- Four of these hold the upper two plates of a sack gripper 120 mm apart; the rest of the gripper and the sack hang from them.
- Datum: the post's axis, z = 0 at its lower end.
- Upper plate 12 mm thick, lower plate 10 mm, each with an 11 mm hole on the axis.
- A camera bracket passes beside one pair of posts, its edge 19 mm from the axis.
- Worst load, in an emergency stop with 130 kg: 3.5 kN of pull and 650 N sideways on each post.
- Every kilogram here is taken from the payload.
- Need: 4,000 a year.

Sideways load governs. Both ends are clamped flat against plates, so the post bends in an S, with 650 × 60 = 39,000 Nmm at each end. A 30 mm bar has a section modulus of 2,650 mm³, which gives 15 MPa; the pull adds 6 MPa at the drilled ends. Aluminium 6061 carries that easily, at a third of the weight of steel. The 30 mm also gives the plates a broad foot, and leaves 4 mm to the camera bracket.

The making is as plain as the shape: round bar sawn a little long, then faced to 120 mm, drilled and tapped at both ends in a lathe. A sawn end is not flat and square enough to clamp on, and the four posts of a gripper must match in length within 0.1 mm. An M10 × 30 screw reaches 18 mm in through the upper plate and 20 mm through the lower, close to two diameters, which threads in aluminium need. The threads are 24 mm deep, so no screw bottoms before it clamps. Paint finishes it, but the end faces and threads stay bare: under a clamped face paint creeps, and the screw goes slack.

CAD program (CadQuery, mm):

```python
"""Round post."""

import cadquery as cq

PITCH = 1.5
ROUND_POST = (30, 120)
END_SCREW = (10, 24)

d, depth = END_SCREW
core, run_out = d - PITCH, 3 * PITCH

post = cq.Workplane("XY").circle(ROUND_POST[0] / 2).extrude(ROUND_POST[1])

# end screws
for end in (">Z", "<Z"):
    post = post.faces(end).workplane().hole(core, depth + run_out)
    post = post.faces(end).workplane().hole(d, depth)

result = post
```
